This panel closes the back of the instrument and carries its connections and exhaust fan. It comes off for service. Positions are (x, z) in mm, x from the centre as seen from the front, z up from the bench.

It fits flush inside the cover, which is 557 wide inside, with its roof at z 500.5 and corners of 46.5. The base's top is at z 20. The cover's bottom flanges, 1.5 thick, run to the back outside x ±258. M4 nuts wait at (±267.5; 50, 245, 440).

Snap-in parts, whose catches stand 1.6 behind their flanges: mains inlet, 27.5 x 47.5, at (-205, 120); USB socket, 22 across, at (205, 400). The 60 mm fan is at (208, 245), with a 57 bore and 4.8 screws on a 50 square. The same screws hold a filter with a finger guard on the outside. An M4 earth stud goes at (-205, 185).

Inside, the main board spans z 70 to 170 and the power supply z 227 to 342. The supply sheds up to 62 W, which must leave by natural draught. Yearly need: 300.

Everything here is an opening in a flat sheet, so the panel is laser-cut from DC01 steel and powder-coated, with no bends. I take 1.5 mm, because the inlet and USB socket snap behind a panel of about that thickness. Powder adds 0.06 to 0.08 mm a face, though, and 1.62 to 1.66 mm is too thick for catches at 1.6. The inside face is therefore masked for 5 mm round both openings, which leaves at most 1.58 mm if the bare sheet is no thicker than 1.5 mm. Cold-rolled sheet can run some 0.08 mm over, so it must be measured before it is cut, and thicker sheet kept for other parts.

The outline is 0.5 mm smaller than the cover's inside at the sides and top. The six M4 screws have 5 mm holes, so the panel can shift by the same 0.5 mm to even out the gap. Its two lower corners are notched 4 mm high to clear the cover's flanges.

For the 62 W there are two rows of 51 upright slots, each 3 x 50 mm at 6 mm pitch. One row is centred at z 70, by the foot of the board, and the other at z 450, above the supply. Cool air enters low and warm air leaves high.

Each row opens about 75 cm2, and they are 380 mm apart. Leaving aside what the walls shed, the draught carries 62 W once the air inside is about 22 K warmer than the room. Rows of 18 slots at 12 mm pitch, with the upper one at z 300, would open only about 27 cm2 each, 230 mm apart. The air would then have to be some 50 K warmer than the room, which is too hot for the supply.

The fan has a full 57 mm hole, so the sheet takes nothing from its bore. The earth stud presses into a 4 mm hole. It goes in before the powder coat, with its thread and a 12 mm circle round it on the inside masked, because powder in the joint could leave the panel unearthed.

The model, in CadQuery:

```python
"""Rear panel."""

import cadquery as cq

SIDES = (-1, 1)
SHEET = 1.5
LOOSE_M4 = 5
WIDTH = 560
HEIGHT = 482
CORNER_R = 48
BASE_Z = 10
BASE_T = 10
FLOOR = BASE_Z + BASE_T
TOP, HALF = FLOOR + HEIGHT, WIDTH / 2
FLANGE_W = 22
LUG_HOLE = 11
LUG_X = HALF - SHEET - LUG_HOLE
PANEL_SCREWS = [(s * LUG_X, z) for s in SIDES for z in (50, 245, 440)]
FAN_AT = (208, 245)
FAN_PITCH = 50
FAN_BORE = 57
FAN_HOLES = [(s * FAN_PITCH / 2, t * FAN_PITCH / 2) for s in SIDES for t in SIDES]
PANEL_EARTH_AT = (-205, 185)  # stud goes in before the powder coat, masked 12 mm across inside
INLET_AT, INLET_CUT, USB_AT, USB_D = (-205, 120), (27.5, 47.5), (205, 400), 22  # IEC 60320 C14 and USB-A; inside masked 5 mm round both


def around(centres, pattern):
    return [(a + u, b + v) for a, b in centres for u, v in pattern]


inset = SHEET + 0.5
notch_w = FLANGE_W + 1
vents = around([(0, 70), (0, 450)], [(6 * (i - 25), 0) for i in range(51)])

inlet = (
    cq.Workplane("XZ")
    .moveTo(*INLET_AT)
    .rect(*INLET_CUT)
    .extrude(-SHEET)
    .edges("|Y")
    .fillet(1)
)

rear = (
    cq.Workplane("XZ")
    .moveTo(0, (FLOOR + TOP - inset) / 2)
    .rect(WIDTH - 2 * inset, TOP - inset - FLOOR)
    .extrude(-SHEET)
    .edges("|Y")
    .edges(">Z")
    .fillet(CORNER_R - inset)
    .pushPoints([(s * (HALF - notch_w / 2), FLOOR + 2) for s in SIDES])
    .rect(notch_w, 4)
    .cutBlind(-SHEET)
    .pushPoints(vents)
    .slot2D(50, 3, 90)
    .cutBlind(-SHEET)
    .cut(inlet)
    .pushPoints(PANEL_SCREWS + around([FAN_AT], FAN_HOLES))
    .hole(LOOSE_M4)
    .pushPoints([FAN_AT])
    .hole(FAN_BORE)
    .pushPoints([PANEL_EARTH_AT])
    .hole(4)
    .pushPoints([USB_AT])
    .hole(USB_D + 0.2)
)

result = rear
```
